The gluing head hangs on a slide along a beam, but a fixed cover lies between slide and head. This part joins the two round the cover. Datum: the belt's line on the beam's front face, at mid-carriage; mm.

- Two guide blocks: tops 31 forward, centres 35.5 up and 31.5 to each side, four M4 on a 26 square.
- The head's back: 48 forward, with M4 screws 38 to each side, at 32 down and 57.5 up, and a 4 mm dowel midway in each row.
- Cover: 41 to 44 forward, from 27 down to 53 up.
- Beam's roof: underside 62 up, reaching 38 forward. Finger rib: 29.5 to 32.5 down, reaching 30 forward.
- Belt clamp: M3 screws 9 to each side, at 3 down and 4.8 up. Sensor flag: two M3, 15 and 25 to the right, 11.5 down.
- End buffers meet it 60 to each side, 20 up and 35 forward, with 650 N.

The head weighs up to 8 kg, centred 120 forward. 300 a year.

Seen from the end, the part is a plate with two arms, one over the cover and one under it. That shape is constant along the slide, so it is extruded in 6063-T6, then milled on both faces, with 0.5 mm of stock for the block seat and the arms' ends.

The plate is 8 mm thick, from 31 to 39 forward, which leaves 2 mm to the cover. The screw heads for blocks and clamp are therefore sunk. The arms are 8 and 7 mm thick and pass the cover with 1 mm to spare; the roof and the rib have 1 mm too.

The head's weight twists the arms with 78 N × 72 mm = 5.6 N·m, only 63 N on each row of screws. A run into a buffer asks more: up to 650 N × 72 mm = 47 N·m, or 616 N on the two screws at one side. M4 threads 11.5 mm deep are ample for both. A pressed dowel in each arm brings the head back to its place after repair. The plate is 120 mm long to meet the buffers; the arms are cut back to 96 mm. But the guide blocks are 61.4 mm long and end 2.2 mm beyond the plate. Their end caps reach 30.6 forward and begin 18.9 up, and a 10 mm buffer at 20 up overlaps them by 0.6 mm, so it strikes a cap before the plate. The columns' designer is therefore asked to move the buffers' holes from 20 to 12 up, where the buffers pass 1.9 mm under the caps and still meet the plate. The left buffer then stands in front of one screw of the belt's tensioner, and is unscrewed to reach it. The plate's ends are flat from 36 down to 61 up, so the saddle suits the new place as it is.

The model, in build123d:

```python
"""X saddle. Its two arms reach over and under the beam's cover and carry the gluing head.
From the brief's datum, x runs along the slide, y up and z forward."""

from build123d import *

Z = Vector(0, 0, 1)
PITCH = {3: 0.5, 4: 0.7, 5: 0.8, 6: 1, 8: 1.25, 10: 1.5}
CLEAR = {3: 3.4, 4: 4.5, 5: 5.5, 6: 6.6, 8: 9}
SPOTFACE = {3: 6, 4: 7.5, 5: 10, 6: 11}
DOWEL_SEAT = 3.98
LEAD_IN = 0.3
JAW_TOP = 20.7
JAW_SCREWS = [(-9, 4.8), (9, 4.8)]
JAW_TAKE_UP = 1
JAW_HOLE = 3.8
JAW_SPOTFACE = 6.5
JAW_ROOF = JAW_TOP + JAW_TAKE_UP
STIRRUP_SCREWS = [(-9, -3), (9, -3)]
SENSOR_SIDE = -21
FLAG_T = 1
FLAG_SCREWS = [(10, -5), (10, 5)]
SEAT_Z = 3
SEAT_STOCK = 0.5
RAIL_OFFSET = 35.5
BIG_BLOCK_H = 28
BIG_BLOCK_HOLES = 26
BIG_BLOCK_AT = 31.5
SADDLE_Z, SADDLE_T = SEAT_Z + BIG_BLOCK_H, 8
X_FLAG = 20
X_SADDLE_L, X_ARMS, X_ARM_L, X_ARM_TOP = 120, ((-36, -28), (54, 61)), 96, 48
Z_MOUNT_SIDE = 38


def facing(point, out):
    """A place at point whose z points along out."""
    return Plane(origin=point, z_dir=out).location


def on(spots, x=None, y=None, z=None):
    """Points from pairs: the coordinate that is given is the same for all."""
    return [(x, a, b) if x is not None else (a, y, b) if y is not None else (a, b, z) for a, b in spots]


def moved(spots, da=0, db=0):
    return [(a + da, b + db) for a, b in spots]


def square(side):
    return [(a * side / 2, b * side / 2) for a in (-1, 1) for b in (-1, 1)]


def patch(a0, a1, b0, b1, mode=Mode.ADD, radius=0):
    """A rectangle in the open sketch, from corner to corner."""
    with Locations(((a0 + a1) / 2, (b0 + b1) / 2)):
        if radius:
            RectangleRounded(abs(a1 - a0), abs(b1 - b0), radius, mode=mode)
        else:
            Rectangle(abs(a1 - a0), abs(b1 - b0), mode=mode)


def soften(sketch, radius=0.5):
    """Rounds every corner between two straight edges, as an extrusion die needs."""
    straight = sketch.edges().filter_by(GeomType.LINE)
    fillet([v for v in sketch.vertices() if sum(any(v.is_same(end) for end in e.vertices()) for e in straight) == 2], radius)


def slab(x0, x1, y0, y1, z0, z1, mode=Mode.ADD):
    """A box on the open part, from corner to corner."""
    with Locations(((x0 + x1) / 2, (y0 + y1) / 2, (z0 + z1) / 2)):
        Box(abs(x1 - x0), abs(y1 - y0), abs(z1 - z0), mode=mode)


def drilled(points, out, d, depth):
    with Locations(*[facing(p, out) for p in points]):
        Cylinder(d / 2, depth, align=(Align.CENTER, Align.CENTER, Align.MAX), mode=Mode.SUBTRACT)


def coned(points, out, top, bottom):
    with Locations(*[facing(p, out) for p in points]):
        Cone(bottom / 2, top / 2, (top - bottom) / 2, align=(Align.CENTER, Align.CENTER, Align.MAX), mode=Mode.SUBTRACT)


def tapped(points, out, m, depth, blind=False, pitch=None):
    """Threads at their major diameter; a blind one has two and a half pitches of core hole under it."""
    drilled(points, out, m, depth)
    if blind:
        pitch = pitch or PITCH[m]
        drilled(points, out, round(m - pitch, 1), depth + 2.5 * pitch)


def reamed(points, out, d, depth, blind=False):
    """A hole with a lead-in; under a blind one the drill runs on for a millimetre."""
    drilled(points, out, d, depth)
    if blind:
        drilled(points, out, round(d - 0.2, 1), depth + 1)
    coned(points, out, d + 2 * LEAD_IN, d)


def counterbored(points, out, m, depth, sink):
    drilled(points, out, CLEAR[m], depth)
    drilled(points, out, SPOTFACE[m], sink)


def big_block_holes(v):
    return [p for u in (-BIG_BLOCK_AT, BIG_BLOCK_AT) for p in moved(square(BIG_BLOCK_HOLES), u, v)]


def flag_holes(u, v=0):
    return [(u + across, v + SENSOR_SIDE - FLAG_T / 2 + along) for along, across in FLAG_SCREWS]


def jaw_holes(v, top, sink):
    drilled(on(moved(JAW_SCREWS, 0, v), z=top), Z, JAW_HOLE, top - JAW_ROOF)
    drilled(on(moved(JAW_SCREWS, 0, v), z=top), Z, JAW_SPOTFACE, sink)


def x_saddle_section():
    with BuildSketch(Plane.YZ) as s:
        patch(X_ARMS[0][0], X_ARMS[1][1], SADDLE_Z - SEAT_STOCK, SADDLE_Z + SADDLE_T)
        for arm in X_ARMS:
            patch(*arm, SADDLE_Z, X_ARM_TOP + SEAT_STOCK)
        soften(s)
    return s.sketch


Z_MOUNT_SCREWS = [(u, sum(arm) / 2) for arm in X_ARMS for u in (-Z_MOUNT_SIDE, Z_MOUNT_SIDE)]
Z_MOUNT_DOWELS = [(0, sum(arm) / 2) for arm in X_ARMS]
BLOCK_SINK = 4.3
JAW_SINK = 3.3


def saddle_holes(v, flag):
    """Holes for the guide blocks, the belt clamp (a stirrup with a jaw in it) and the sensor flag; v is the belt's height."""
    top = SADDLE_Z + SADDLE_T
    counterbored(on(big_block_holes(v + RAIL_OFFSET), z=top), Z, 4, SADDLE_T, BLOCK_SINK)
    counterbored(on(moved(STIRRUP_SCREWS, 0, v), z=top), Z, 3, SADDLE_T, JAW_SINK)
    jaw_holes(v, top, JAW_SINK)
    tapped(on(flag_holes(flag, v), z=top), Z, 3, SADDLE_T)


half, far = X_SADDLE_L / 2, 100
with BuildPart() as saddle:
    extrude(x_saddle_section(), half, both=True)
    slab(-far, far, -far, far, 0, SADDLE_Z, Mode.SUBTRACT)
    slab(-far, far, -far, far, X_ARM_TOP, far, Mode.SUBTRACT)
    for side in (-1, 1):
        slab(side * X_ARM_L / 2, side * far, -far, far, SADDLE_Z + SADDLE_T, far, Mode.SUBTRACT)
    saddle_holes(0, X_FLAG)
    tapped(on(Z_MOUNT_SCREWS, z=X_ARM_TOP), Z, 4, 11.5, blind=True)
    reamed(on(Z_MOUNT_DOWELS, z=X_ARM_TOP), Z, DOWEL_SEAT, 8, blind=True)

result = saddle.part
```
